A robot's control cabinet, 475 mm wide and 313 mm high outside, needs its door. The datum is the middle of the door's inner face, with x toward the hinges, y up and z outward. The cabinet's front frame lies at z = -25, and a foam strip squeezed from 35 to 25 mm fills the gap. Two hinges sit on the cabinet's side face; their M4 screws reach the door at z = -11.25, y = ±94 and ±119. A quarter-turn lock, M19 with flats 16 mm apart, goes at (-184, 38.5). A 1.5 kg hand unit hangs on two studs with M4 screws at (±80, 99.5), and an earth stud goes at (175, -106.5). Dry, dusty rooms; 30 a year.

Foam pushes on the door all round and a hand unit hangs on its front, so a thin sheet needs stiff edges. A shallow pan gives them: 1.5 mm DC01 steel, laser-cut, with four bends, then painted to match a steel cabinet.

Three lips are 14.5 mm deep. The hinge side needs more, because the screws lie 11.25 mm behind the inner face and a 14.5 mm lip would end 13 mm behind it and cut into their holes. That lip is 24 mm deep and takes self-clinching M4 nuts in 5.4 mm holes, since 1.5 mm of sheet holds only about two threads.

The lock's hole has two flats, so the lock can't turn with its key. The lips stop short of the corners, which leaves the bends free of each other.

The part in build123d (millimetres):

```python
"""Door. A shallow pan; its inner face is z = 0."""

from build123d import *

CLINCH_HOLE = {4: 5.4, 6: 8.7}  # for self-clinching nuts
CABINET = (209, 475, 313)
CABINET_T = 1.5
DOOR_GAP = 25
DOOR_LIP = 14.5
HINGE_SCREWS = 25
HINGE_Z = (50, 263)
HINGE_LIP = 24
LOCK_AT = (-184, 195)
LOCK_D = 19
LOCK_FLATS = 16
DOOR_STUDS = ((-80, 256), (80, 256))
DOOR_EARTH = (175, 50)
DOWN = (Align.CENTER, Align.CENTER, Align.MAX)
CLEAR = {3: 3.4, 4: 4.5, 5: 5.5, 6: 6.6, 8: 9, 10: 11}


def frame(origin, z_dir, x_dir=None):
    return Plane(origin=origin, x_dir=x_dir, z_dir=z_dir).location


def spots(points, z=0):
    return [Pos(x, y, z) for x, y in points]


def each(outer, inner):
    """Every inner place within every outer one."""
    outer, inner = ([p] if isinstance(p, Location) else p for p in (outer, inner))
    return [a * b for a in outer for b in inner]


def folded(plane, points, t, radius=None):
    """Section of a bent sheet. The points follow one face; the metal lies to their left."""
    radius, path = radius or t, [Vector(p) for p in points]
    left = [Vector(0, 0, 1).cross(b - a).normalized() for a, b in zip(path, path[1:])]
    other = [p + (a + b) * t / (1 + a.dot(b)) for p, a, b in zip(path, left[:1] + left, left + left[-1:])]
    section = Face(Wire.make_polygon(path + other[::-1]))
    for k in range(1, len(path) - 1):
        inner, outer = (other[k], path[k]) if left[k - 1].cross(left[k]).Z > 0 else (path[k], other[k])
        for corner, r in ((inner, radius), (outer, radius + t)):
            section = section.fillet_2d(r, [section.vertices().sort_by_distance(corner)[0]])
    return plane * section


def holes(places, d, depth):
    """Plain holes, each along -z of its place."""
    with Locations(*each(places, Pos(0, 0, 1))):
        Cylinder(d / 2, depth + 1, align=DOWN, mode=Mode.SUBTRACT)


DEEP, WIDE, HIGH = CABINET
DOOR_X = DEEP + DOOR_GAP
BACK = frame((0, 0, 0), (1, 0, 0), (0, 1, 0))  # x across the cabinet, y up, z toward the door
OPENING = BACK * Pos(0, HIGH / 2)
HINGE_PLACES = [frame((DEEP + (DOOR_GAP + CABINET_T - HINGE_LIP) / 2, WIDE / 2, z), (0, 1, 0), (1, 0, 0)) for z in HINGE_Z]


def hinge_screws(side, z):
    """On the cabinet's leaf (-1) or the door's (1)."""
    return spots([(side * HINGE_SCREWS / 2, y * HINGE_SCREWS / 2) for y in (-1, 1)], z)


DOOR_EARTH_HOLE = Pos(DOOR_EARTH[0], DOOR_EARTH[1] - HIGH / 2, CABINET_T)


def lock_outline(play):
    """A thread with two flats."""
    with BuildSketch() as outline:
        Circle((LOCK_D + play) / 2)
        Rectangle(LOCK_FLATS + play, 2 * LOCK_D, mode=Mode.INTERSECT)
    return outline.face()


def door_hinge_holes():
    return each((OPENING * Pos(0, 0, DOOR_X)).inverse(), each(HINGE_PLACES, hinge_screws(1, 0)))


corner = 2 * CABINET_T + 0.5
with BuildPart() as door:
    for plane, span, run, lip in ((Plane.XZ, WIDE, HIGH, HINGE_LIP), (Plane.YZ, HIGH, WIDE, DOOR_LIP)):
        line = [(span / 2, CABINET_T - lip), (span / 2, CABINET_T), (-span / 2, CABINET_T), (-span / 2, CABINET_T - DOOR_LIP)]
        extrude(folded(plane, line, CABINET_T), run / 2 - corner, both=True)
    extrude(Pos(LOCK_AT[0], LOCK_AT[1] - HIGH / 2) * lock_outline(0.3), CABINET_T, dir=(0, 0, 1), mode=Mode.SUBTRACT)
    holes(spots([(x, y - HIGH / 2) for x, y in DOOR_STUDS], CABINET_T), CLEAR[4], CABINET_T)
    holes(door_hinge_holes(), CLINCH_HOLE[4], CABINET_T)
    holes(DOOR_EARTH_HOLE, 4, CABINET_T)

result = door.part
```
